In a therapy glove driven by air, small ABS holders carry the air parts above a cloth backing. This piece ties one holder to the cloth.

- Datum: middle of the face on the cloth, X along the finger, Z up.
- The holder stands on two legs with inner faces at Y = ±3.7 mm, which spread with their draft to ±3.8 at the open end. The ceiling between them is at Z = 4.5 at its lowest.
- At the end holders a cross wall closes this channel at X = 5 and takes thrust. The other end is open at X = -5; reach no more than 1 mm past it.
- Load along X: up to 17 N one way and 13 N the other, changing at every stroke. It acts on the air axis, 13 mm above the cloth.
- The cloth is finished in the sewing room before the holder arrives, since a needle would pierce the air parts. The holder then stays for good.
- Dry rooms.
- 38,000 a year.

The cloth side has to be fixed by needle and the holder side without one, so I make a four-hole button with flanks for cement. ABS bonds to the ABS holder with solvent, and 38,000 a year pays for an injection mould.

The block is 10 x 7.3 mm and 3.5 high. That leaves 0.05 mm a side for cement between the legs at their narrowest, and its end meets the cross wall. With the draft of both parts the gap grows to nearly 0.2 mm at the open end, so the cement must be a solvent thickened with ABS, which fills it; thin solvent would not. The straight flanks give about 2 x 8 x 3.1 = 50 mm², so 17 N means 0.34 MPa in the joint from the push alone. But it pushes 11.45 mm above the middle of the flanks, and so tips the holder with 195 N mm. If the flanks take all of that, with a polar second moment of 304 mm⁴, their corners 4.3 mm out see 195 x 4.3 / 304 = 2.8 MPa, or about 2.9 with the push. A well-cured solvent joint in ABS shears at 5 MPa or more, so it stands a single stroke. Whether it lasts when the load changes at every stroke is open: cycle cemented pairs, loaded at the height of the air axis, before the mould is cut.

Four 1.4 mm holes at 4.0 x 2.6 mm pass through a 1.1 mm sole. A pocket above them takes the stitches, so the thread lies below the rim and cannot hold the holder off. The walls round it are also 1.1 mm, which keeps the section even.

A 0.4 mm chamfer leads the legs on. The part draws straight off its sole, and a gate in the middle of the sole leaves the bonding flanks clean.

The part in FreeCAD (millimetres):

```python
"""Anchor."""

import math

import FreeCAD as App
import Part
from FreeCAD import Vector

DRAFT, PIN_DRAFT = 0.6, 1.0  # small mouldings, and their cored holes
LEAD_IN = 0.4
ANCHOR_L = 10.0
ANCHOR_W = 7.3
ANCHOR_H = 3.5
ANCHOR_WALL = 1.1
STITCH_D = 1.4
STITCH_PITCH = (4.0, 2.6)


def rounded(z, w, h, r):
    x, y = w / 2, h / 2
    up = Vector(0, 0, 1)
    return Part.Wire([
        Part.makeLine(Vector(x, -y + r, z), Vector(x, y - r, z)),
        Part.makeCircle(r, Vector(x - r, y - r, z), up, 0, 90),
        Part.makeLine(Vector(x - r, y, z), Vector(-x + r, y, z)),
        Part.makeCircle(r, Vector(-x + r, y - r, z), up, 90, 180),
        Part.makeLine(Vector(-x, y - r, z), Vector(-x, -y + r, z)),
        Part.makeCircle(r, Vector(-x + r, -y + r, z), up, 180, 270),
        Part.makeLine(Vector(-x + r, -y, z), Vector(x - r, -y, z)),
        Part.makeCircle(r, Vector(x - r, -y + r, z), up, 270, 360),
    ])


def tapered(z, w, h, r, height, taper):
    d = height * math.tan(math.radians(taper))
    return Part.makeLoft(
        [rounded(z, w, h, r), rounded(z + height, w - 2 * d, h - 2 * d, r - d)],
        True, True)


p = tapered(0, ANCHOR_L, ANCHOR_W, 1, ANCHOR_H, DRAFT)
top_edges = [e for e in p.Edges if e.CenterOfMass.z > ANCHOR_H - 0.01]
p = p.makeChamfer(LEAD_IN, top_edges)
p = p.cut(tapered(ANCHOR_WALL, ANCHOR_L - 2 * ANCHOR_WALL, ANCHOR_W - 2 * ANCHOR_WALL, 0.5, ANCHOR_H, -PIN_DRAFT))

stitch_top = STITCH_D / 2 + ANCHOR_WALL * math.tan(math.radians(3))
for x in (-STITCH_PITCH[0] / 2, STITCH_PITCH[0] / 2):
    for y in (-STITCH_PITCH[1] / 2, STITCH_PITCH[1] / 2):
        p = p.cut(Part.makeCone(STITCH_D / 2, stitch_top, ANCHOR_WALL, Vector(x, y, 0)))

result = p
Part.show(result)
```
